- Job: the lid over the electronics of a crop-spraying drone. It keeps out spray and hose water and comes off for service.
- Datum: centre of the body, z = 0 at the arms' axes, nose toward -y.
- Body rim: top at z 32. A groove 3 mm wide and 2.7 deep follows an octagon 264 x 316 mm, its corners cut 84 mm along each side, and holds a 3 mm sponge ring. The rim stands 3 mm outside that line.
- Four posts with M3 inserts at (±46, ±132), tops at z 46. The screws carry nylon sealing washers 6 mm across. Over the posts' 280 mm diagonal, posts and lid may disagree by 0.9 mm.
- Electronics reach z 52, with leads above.
- Round arm seals, 52 mm across, sit on the four slanting faces at z 0, centred at (±103, ±103).
- A camera 92 mm wide, its corners rounded to 8 mm, stands out of the nose from z -1.5 to 25.5.
- Sun, pesticide, rough hands; no structural load.
- 3,000 a year.

The lid needs weather resistance and a tight rim, not strength. ASA stands sunlight without paint, and at 3,000 a year one injection moulding gives the shell, seal edge and screw seats together. Its weak spot is the solvents in undiluted pesticide, which can craze it: splashes must be rinsed off at once, and a bent strip should be tried in the strongest mixes before the mould is cut.

- The wall is 2.2 mm. The crest at z 78 leaves about 24 mm over the electronics for leads.
- An inner tongue, 1.5 mm wide at its edge, enters the groove by 0.6 mm and squeezes the sponge from 3 to 2.1 mm, or 30%.
- The skirt hangs outside the rim with about 0.7 mm of room, so water runs past the joint. The scatter grows to 1.0 mm over the rim's 322 mm length, or 0.5 mm at each end: with 0.4 mm of room the smallest lid would bind on the largest rim by about 0.15 mm, and with 0.7 mm it clears it by about 0.15 mm.
- Its lower edge rises to z 27 over the arm seals and is notched round the camera with 1 mm at each side and about 0.6 mm at its rounded upper corners. The notch's sides lean 4 degrees where the mould halves shut on each other.
- Screw holes are 4.1 mm: 1.1 mm of room for the 0.9 mm of scatter. The posts stop the lid, so the screws can't crush the sponge.
- Inside corners have 1 mm fillets.

The part in CadQuery (millimetres):

```python
"""Canopy."""

import math
import cadquery as cq

DRAFT = 1
CORE_DRAFT = 0.55
SHUT_OFF = 4  # the lean of an edge at which the mould's halves shut on each other
BODY_X, BODY_Y, BODY_CORNER = 132, 158, 84
BODY_RIM = 32
RIM_OUT = 3
CANOPY_SCREWS, CANOPY_POST = [(x, y) for x in (-46, 46) for y in (-132, 132)], 46
CANOPY_HOLE, CANOPY_WELL = 4.1, 8.3  # screws and washers have 1.1 of room: the two mouldings scatter by 0.9 over the holes' diagonal
CANOPY_WALL, CANOPY_EAVE, CANOPY_SHOULDER, CANOPY_CREST = 2.2, 42, 53, 78
ROOF_R, ROOF_CROWN = 400, 9
CANOPY_FILLET = 1  # in the corners of tongue, skirt, bosses and spine
SPINE = [(49, -162), (120, -91), (99, 98), (48, 160)]
SKIRT_EDGE = [(-180, 2), (-157, 2), (-128, 27), (-85, 27), (-75, 20), (75, 20), (85, 27), (180, 27)]  # y, z
CAMERA_W = 92


def tan(degrees):
    return math.tan(math.radians(degrees))


def both_sides(right):
    return [*right, *[(-x, y) for x, y in reversed(right)]]


def octagon(x, y0, y1, front, rear):
    return both_sides([(x - front, y0), (x, y0 + front), (x, y1 - rear), (x - rear, y1)])


def anticlockwise(outline):
    area = sum(a[0] * b[1] - a[1] * b[0] for a, b in zip(outline, [*outline[1:], outline[0]]))
    return list(outline) if area > 0 else list(outline)[::-1]


def inset(outline, by):
    """The outline with every side moved inward."""
    corners, moved = [cq.Vector(*p) for p in anticlockwise(outline)], []
    for before, here, after in zip([corners[-1], *corners], corners, [*corners[1:], corners[0]]):
        a, b = (cq.Vector(0, 0, 1).cross(side.normalized()) for side in (here - before, after - here))
        moved.append((here + (a + b) * (by / (1 + a.dot(b)))).toTuple()[:2])
    return moved


BODY_PLAN = octagon(BODY_X, -BODY_Y, BODY_Y, BODY_CORNER, BODY_CORNER)


def sketch(outline, z, corner=0):
    wire = cq.Workplane("XY", origin=(0, 0, z)).polyline(anticlockwise(outline)).close().val()
    return wire.fillet2D(corner, wire.Vertices()) if corner else wire


def prism(outline, z0, z1, draft, corner):
    """An extrusion from z0 to z1 that narrows by its draft."""
    lean = abs(z1 - z0) * tan(draft)
    ends = [sketch(outline, z0, corner), sketch(inset(outline, lean), z1, corner - lean)]
    return cq.Workplane(obj=cq.Solid.makeLoft(ends, True))


def tiers(outline, levels, corner=0):
    """A faceted loft through (height, inset) of one outline."""
    sections = [sketch(inset(outline, by), z, corner and max(corner - by, 2)) for z, by in levels]
    return cq.Workplane(obj=cq.Solid.makeLoft(sections, True))


def bosses(spots, d, z0, z1, draft=0):
    profile = [(0, z0), (d / 2, z0), (d / 2 - abs(z1 - z0) * tan(draft), z1), (0, z1)]
    one = cq.Workplane("XZ").polyline(anticlockwise(profile)).close().revolve(360, (0, 0), (0, 1)).val()
    return cq.Workplane("XY").pushPoints(spots).eachpoint(lambda spot: one.moved(spot))


def corners(body, degrees=30, inside=False):
    """The solid's outside edges, or its inside ones."""
    solid, found = body.val(), []
    for edge in solid.Edges():
        middle = edge.positionAt(0.5)
        one, *other = [face.normalAt(middle).normalized() for face in edge.ancestors(solid, "Face").Faces()]
        if other and math.degrees(one.getAngle(other[0])) > degrees:
            # a step out of one face and back behind the other stays in the solid only at an inside edge
            if solid.isInside(middle + (one - other[0]) * 0.05) == inside:
                found.append(edge)
    return found


def rounded_core(core, radius, mouth):
    """The core of a pocket that opens at that height, with all its other edges rounded."""
    return core.newObject([edge for edge in corners(core) if abs(edge.Center().z - mouth) > 0.01]).fillet(radius)


def canopy_form(under):
    """The solid whose surface lies that far under the canopy's outside."""
    skirt = under - RIM_OUT - 0.6 - CANOPY_WALL  # leaves 0.67 of room at the rim's top: the two mouldings scatter by 0.52 at each end
    brow = (SPINE[0][0], SPINE[0][1] + under)  # inside, the spine ends short of the tongue's root
    crest, axis = CANOPY_CREST - under, CANOPY_CREST - ROOF_R
    roof = (
        cq.Workplane("XZ")
        .moveTo(-BODY_X, crest - ROOF_CROWN)
        .threePointArc((0, crest), (BODY_X, crest - ROOF_CROWN))
        .lineTo(BODY_X, 0)
        .lineTo(-BODY_X, 0)
        .close()
        .revolve(80, (0, axis), (1, axis))
        .rotate((0, 0, axis), (1, 0, axis), -40)
    )
    form = tiers(
        both_sides([brow, *SPINE[1:]]),
        [(CANOPY_EAVE - 3, under * 1.15), (CANOPY_CREST + 2, 24 + under * 1.15)],
    ).intersect(roof)
    if under == CANOPY_WALL:
        form = rounded_core(form, CANOPY_FILLET, CANOPY_EAVE - 3)
    form = form.union(
        tiers(
            BODY_PLAN,
            [(0, skirt - 0.7), (CANOPY_EAVE - under * 0.65, skirt + 0.1), (CANOPY_SHOULDER - under, 20 + under * 0.2)],
            10,
        )
    )
    if not under:
        form = form.newObject(corners(form, 40, inside=True)).fillet(CANOPY_FILLET)
    return form


def canopy_trim():
    """What lies below the canopy's edge and in the camera's notch."""
    below = (
        cq.Workplane("YZ")
        .workplane(offset=-BODY_X - 15)
        .polyline([*SKIRT_EDGE, (SKIRT_EDGE[-1][0], -10), (SKIRT_EDGE[0][0], -10)])
        .close()
        .extrude(2 * (BODY_X + 15))
    )
    notch = (
        cq.Workplane("XZ")
        .workplane(offset=BODY_Y - 4)
        .polyline(both_sides([(CAMERA_W / 2 + 1 + 30 * tan(SHUT_OFF), -10), (CAMERA_W / 2 + 1, 20), (CAMERA_W / 2 - 6, 28)]))
        .close()
        .extrude(19)
    )
    return below.union(notch)


inside = (
    prism(inset(BODY_PLAN, -1), CANOPY_SHOULDER, BODY_RIM - 0.6, CORE_DRAFT, 11)  # the tongue that presses the gasket
    .cut(prism(inset(BODY_PLAN, 0.75), BODY_RIM - 0.6, CANOPY_SHOULDER, CORE_DRAFT, 9.25))
    .union(bosses(CANOPY_SCREWS, 12, CANOPY_CREST, CANOPY_POST, DRAFT))
    .intersect(canopy_form(CANOPY_WALL / 2))
)

canopy = canopy_form(0).cut(canopy_form(CANOPY_WALL)).union(inside)
canopy = (
    canopy.newObject(corners(canopy, 50, inside=True))
    .fillet(CANOPY_FILLET)
    .cut(canopy_trim())
    .cut(bosses(CANOPY_SCREWS, CANOPY_WELL, CANOPY_CREST, CANOPY_POST + 2, DRAFT))
    .cut(bosses(CANOPY_SCREWS, CANOPY_HOLE, CANOPY_POST + 2, CANOPY_POST))
)

result = canopy
```
